- Joins a drum stool's seat to its base. Datum: the underside of the seat board, on the column's axis.
- Board: plywood, 343 mm across and 18 mm thick, with four M6 threaded inserts on a 69 mm radius, 90° apart; their threads start 7.3 mm above the datum. Four 8 mm vents on a 50 mm radius, midway between the inserts, must stay open.
- Base: a steel spigot, 22.2 mm in diameter and 52 mm long, smooth over its top 42 mm and knurled below, above a 44 mm lock collar.
- The seat goes on and off by hand. An M8 wing screw with 17 mm of thread, hub 11 mm and span 39 mm, clamps it to the spigot.
- Load: 1,100 N down, up to 90 mm off the axis in any direction.
- Each millimetre of depth raises the lowest seat.
- 20,000 a year, in sweat and damp.

Socket, arms, bosses and screw block in one piece suit a die casting, here aluminium A380 with a black powder coat.

The socket is bored to 22.3 mm and 42 mm deep. The 99 N·m moment presses its ends with about 6 × 99,000 / (22.2 × 42²) = 15 MPa. Its 4 mm floor sits on the spigot's end, so the weight doesn't rest on the wing screw. That screw runs in a solid part of a block beside the socket, 43 mm below the board; above it the block is cored to keep the walls even.

Four arms, 23 mm wide and 6 mm thick, reach out to 130 mm and miss the vents. Ribs 7 mm wide stiffen them. If one arm took the whole load, its rib would see about 1,100 × 46 / 290 = 174 MPa of compression 44 mm from the axis, too much for this alloy. The board shares the load out, so the real figure is lower, but a test must show by how much.

Bosses 15 mm high sink the M6 screw heads.

CAD program (FreeCAD, mm):

```python
"""Bracket."""

import FreeCAD as App
import Part
from FreeCAD import Vector
from math import cos, radians, sin, tan


def polar(length, angle):
    return Vector(length * cos(radians(angle)), length * sin(radians(angle)), 0)


STUD_D = 8
BRACKET_H = 52
DRAFT = 1
CAST_R = 0.8
ARM_R, ARM_W, ARM_T, PLATE_OUT = 130, 23, 6, 29
ARM_WALL = 3  # the arms' tips are hollow toward the board
SOCKET_D, SOCKET_BORE, SOCKET_DEEP, SOCKET_STOCK = 35, 22.3, 42, 0.3
SOCKET_FLOOR, SOCKET_LEAD = 4, 1
RIB_T, RIB_H, RIB_R, RIB_FOOT, RIB_END, RIB_NOSE = 7, 14, 29, 18, 100, 1.2
BOSS_AT, BOSS_D, BOSS_H = 69, 18, 15
SCREW_HOLE = 6.6
SCREW_SEAT = 8.5
SCREW_SINK_D = 12.6
BLOCK_ANGLE, BLOCK_OUT, BLOCK_W, BLOCK_EDGE = -45, 26.5, 22, 2.5
SEAT_SCREW_DOWN = 43
BLOCK_WALL, BLOCK_HOLLOW, HOLLOW_R = 3, 35, 2  # the block is cored from the board's side


def turned(shape, angle):
    return shape.rotated(Vector(0, 0, 0), Vector(0, 0, 1), angle)


def four(shape, at=0):
    """Copies of the shape on the four arms."""
    return [turned(shape.translated(Vector(at, 0, 0)), angle) for angle in (0, 90, 180, 270)]


def edges_at(shape, z):
    return [e for e in shape.Edges if all(abs(v.Z - z) < 1e-4 for v in e.Vertexes)]


def drafted(outline, depth, draft):
    """Solid from the outline down to the depth, narrowing by the draft angle."""
    foot = outline.makeOffset2D(-depth * tan(radians(draft)), 2).Wires[0]
    return Part.makeLoft([outline, foot.translated(Vector(0, 0, -depth))], True, True)


def drafted_disc(radius, depth, draft):
    """Round solid down to the depth, narrowing by the draft angle."""
    return Part.makeCone(radius - depth * tan(radians(draft)), radius, depth, Vector(0, 0, -depth))


def rectangle(at, length, width):
    x, y = length / 2, width / 2
    return Part.makePolygon(
        [Vector(at + i * x, j * y, 0) for i, j in ((-1, -1), (1, -1), (1, 1), (-1, 1), (-1, -1))]
    )


def slot(length, width):
    r = width / 2
    x = length / 2 - r
    return Part.Wire(
        [
            Part.LineSegment(Vector(-x, -r, 0), Vector(x, -r, 0)).toShape(),
            Part.Arc(Vector(x, -r, 0), Vector(x + r, 0, 0), Vector(x, r, 0)).toShape(),
            Part.LineSegment(Vector(x, r, 0), Vector(-x, r, 0)).toShape(),
            Part.Arc(Vector(-x, r, 0), Vector(-x - r, 0, 0), Vector(-x, -r, 0)).toShape(),
        ]
    )


def block_outline(at, length, width, radius):
    """Rounded rectangle centred on the block's axis."""
    return rectangle(at, length - 2 * radius, width - 2 * radius).makeOffset2D(radius).Wires[0]


def bracket_casting():
    r, hollow = SOCKET_D / 2, BLOCK_OUT - SOCKET_BORE / 2 - 2 * BLOCK_WALL
    block = block_outline(BLOCK_OUT / 2, BLOCK_OUT, BLOCK_W, BLOCK_EDGE)

    # socket, root of the block and ribs
    plan = Part.makeCylinder(r, 1, Vector(0, 0, -1))
    root = Part.makeBox(BLOCK_OUT - 2 * BLOCK_EDGE, BLOCK_W, 1, Vector(0, -BLOCK_W / 2, -1))
    rib = Part.Face(slot(2 * RIB_END, RIB_T)).extrude(Vector(0, 0, -1))
    plan = plan.multiFuse([turned(root, BLOCK_ANGLE), rib, turned(rib, 90)]).removeSplitter()
    corners = [
        e
        for e in plan.Edges
        if e.BoundBox.ZLength > 0.5 and max(abs(e.CenterOfMass.x), abs(e.CenterOfMass.y)) < r + 3
    ]
    plan = plan.makeFillet(1, corners)
    outline = max(plan.Faces, key=lambda f: f.CenterOfMass.z).OuterWire
    side = Part.makePolygon(
        [
            Vector(x, 0, z)
            for x, z in (
                (0, 0), (0, -BRACKET_H), (RIB_FOOT, -BRACKET_H), (RIB_FOOT + 1, -RIB_H), (BOSS_AT + BOSS_D / 2, -RIB_H),
                (RIB_END + 1, -ARM_T - RIB_NOSE), (RIB_END + 1, 0), (0, 0),
            )
        ]
    )
    envelope = Part.Face(side).revolve(Vector(0, 0, 0), Vector(0, 0, 1), 360)
    corner = [
        e for e in envelope.Edges if isinstance(e.Curve, Part.Circle) and abs(e.Curve.Radius - RIB_FOOT - 1) < 1e-4
    ]
    envelope = turned(envelope.makeFillet(RIB_R, corner), 45)  # seam between the ribs
    bracket = drafted(outline, BRACKET_H, DRAFT).common(envelope)
    bracket = bracket.fuse(turned(drafted(block, BRACKET_H, DRAFT), BLOCK_ANGLE)).removeSplitter()

    # bosses and arms
    bracket = bracket.multiFuse(four(drafted_disc(BOSS_D / 2, BOSS_H, 2 * DRAFT), BOSS_AT)).removeSplitter()
    arm = drafted(slot(2 * ARM_R, ARM_W), ARM_T, 3 * DRAFT)
    plate = drafted(rectangle(0, 2 * PLATE_OUT, PLATE_OUT), ARM_T, 3 * DRAFT)
    for angle in (0, 90):
        bracket = bracket.multiFuse([turned(arm, angle), turned(plate, angle + 45)]).removeSplitter()
    bracket = bracket.makeFillet(CAST_R, edges_at(bracket, -ARM_T))

    # hollows toward the board
    tip = drafted(slot(ARM_R - ARM_WALL - RIB_END, ARM_W - 2 * ARM_WALL), ARM_T - ARM_WALL, 6 * DRAFT)
    tip = tip.makeFillet(CAST_R, edges_at(tip, ARM_WALL - ARM_T))
    for tool in four(tip, (RIB_END + ARM_R - ARM_WALL) / 2):
        bracket = bracket.cut(tool)
    recess_h = BRACKET_H - SOCKET_DEEP - SOCKET_FLOOR
    recess = drafted_disc(SOCKET_BORE / 2, recess_h, 5 * DRAFT)
    bracket = bracket.cut(recess.makeFillet(CAST_R, edges_at(recess, -recess_h)))
    core = block_outline(BLOCK_OUT - BLOCK_WALL - hollow / 2, hollow, BLOCK_W - 2 * BLOCK_WALL, HOLLOW_R)
    core = drafted(core, BLOCK_HOLLOW, 1.5 * DRAFT)
    core = core.makeFillet(CAST_R, edges_at(core, -BLOCK_HOLLOW))
    bracket = bracket.cut(turned(core, BLOCK_ANGLE))

    # cores of the socket and the bosses
    foot = Vector(0, 0, -BRACKET_H)
    core_r, core_h = SOCKET_BORE / 2 - SOCKET_STOCK, SOCKET_DEEP - SOCKET_STOCK
    bracket = bracket.cut(Part.makeCone(core_r, core_r - core_h * tan(radians(DRAFT)), core_h, foot))
    bracket = bracket.cut(
        Part.makeCone(SOCKET_BORE / 2 + SOCKET_LEAD, SOCKET_BORE / 2 - SOCKET_LEAD, 2 * SOCKET_LEAD, foot)
    )
    seat = drafted_disc(SCREW_SINK_D / 2, BOSS_H, -3 * DRAFT).translated(Vector(0, 0, -SCREW_SEAT))
    for tool in four(seat, BOSS_AT):
        bracket = bracket.cut(tool)
    return bracket


socket = Part.makeCylinder(SOCKET_BORE / 2, SOCKET_DEEP, Vector(0, 0, -BRACKET_H))
screws = four(Part.makeCylinder(SCREW_HOLE / 2, BRACKET_H, Vector(0, 0, -BRACKET_H)), BOSS_AT)
stud = Part.makeCylinder(STUD_D / 2, BLOCK_OUT, Vector(0, 0, -SEAT_SCREW_DOWN), polar(1, BLOCK_ANGLE))

result = bracket_casting().cut(socket)
for screw in screws:
    result = result.cut(screw)
result = result.cut(stud)
Part.show(result)
```
